A reducer hangs its output shaft down beside a large ring gear, and this part passes up to 151 N·m from one to the other to steer a drive wheel. From the shaft's shoulder downwards, the shaft is 25 mm across and 30 mm long, with an 8 mm wide key 28 mm long centred at 15 mm and an M6 thread in its end for a 32 mm washer, 5 mm thick; the ring gear (module 2, 140 straight teeth, 20°) lies from 16 to 38 mm, with its axis 165 mm away. The teeth run greased but open to warehouse dust, in both directions, and we need 300 a year.

The centre distance leaves 25 teeth: 2 × (140 + 25) / 2 = 165 mm. At 25 mm radius the torque becomes 6.0 kN. Over 21 mm of shared face this is 144 MPa before the tooth's form factor, and about 370 MPa with it. With dust in the grease as well, the teeth should be hard on a tough core, so the pinion is 16MnCr5: turned, broached, hobbed and case hardened.

The toothed part is 54 mm across and 24 mm wide. A 40 mm hub above it lengthens the piece to 37 mm and brings it up to the shaft's shoulder, which gives the key its full length.

The end washer lies in a counterbore 33 mm wide and 6 mm deep, so nothing stands out below the teeth. Between this counterbore and the tooth roots 6 mm of steel remains. The keyway runs right through for the broach. Each tooth is thinned by 0.08 mm for backlash.

The model, in CadQuery:

```python
"""Steering pinion. It stands on z = 0, 37 mm below the shaft's shoulder; z points up, toward the reducer."""

import math
import cadquery as cq

LEAD = 0.5  # lead-in chamfer
KEYS = {18: (6, 6, 3.5, 2.8), 25: (8, 7, 4, 3.3), 40: (12, 8, 5, 3.3)}  # DIN 6885 by shaft: width, height, depth in shaft, in hub


def polar(r, angle):
    a = math.radians(angle)
    return r * math.cos(a), r * math.sin(a)


STEER_MODULE, PINION_TEETH = 2, 25
STEER_BACKLASH = 0.08  # off each gear
PINION_D = STEER_MODULE * (PINION_TEETH + 2)
REDUCER_SHAFT = 25
PINION_W = 24
PINION_H = 37
PINION_HUB = 40
END_WASHER_D = 32
PINION_SINK = 6


def hub_keyway(bore):
    """On the +x side, right through."""
    width, _, _, deep = KEYS[bore]
    return cq.Workplane().box(bore / 2 + deep, width, 400, centered=(False, True, True))


def tooth_gaps(module, teeth, backlash, low, high):
    """What the hob takes between low and high; a tooth stands on +x."""
    pitch, pressure = module * teeth / 2, math.radians(20)
    base, root, tip = pitch * math.cos(pressure), pitch - 1.25 * module, pitch + module + 0.2
    middle = 0.6 * base + 0.4 * tip

    def flank(r, k, side):
        roll = math.acos(min(base / r, 1))
        half = math.pi / 2 / teeth - backlash / 2 / pitch + math.tan(pressure) - pressure - math.tan(roll) + roll
        return polar(r, 360 * k / teeth + side * math.degrees(half))

    gaps = cq.Workplane(origin=(0, 0, low)).circle(tip + 2).moveTo(*flank(root, 0, -1))
    for k in range(teeth):
        gaps = (
            gaps.lineTo(*flank(base, k, -1))
            .threePointArc(flank(middle, k, -1), flank(tip, k, -1))
            .lineTo(*flank(tip, k, 1))
            .threePointArc(flank(middle, k, 1), flank(base, k, 1))
            .lineTo(*flank(root, k, 1))
        )
        if k < teeth - 1:
            gaps = gaps.lineTo(*flank(root, k + 1, -1))
    return gaps.close().extrude(high - low)


pinion = (
    cq.Workplane()
    .circle(PINION_D / 2)
    .extrude(PINION_W)
    .edges("%CIRCLE")
    .chamfer(LEAD)
    # hub
    .faces(">Z")
    .workplane(origin=(0, 0, PINION_W))
    .circle(PINION_HUB / 2)
    .extrude(PINION_H - PINION_W)
    .faces(">Z")
    .edges()
    .chamfer(LEAD)
    # bore, with a sink for the end washer
    .faces("<Z")
    .workplane(origin=(0, 0, 0))
    .cboreHole(REDUCER_SHAFT, END_WASHER_D + 1, PINION_SINK)
    .edges(cq.selectors.RadiusNthSelector(0))
    .chamfer(LEAD)
    .faces("<Z")
    .edges(cq.selectors.RadiusNthSelector(0))
    .chamfer(LEAD)
    .cut(hub_keyway(REDUCER_SHAFT))
    .cut(tooth_gaps(STEER_MODULE, PINION_TEETH, STEER_BACKLASH, -1, PINION_W + 1))
)

result = pinion
```
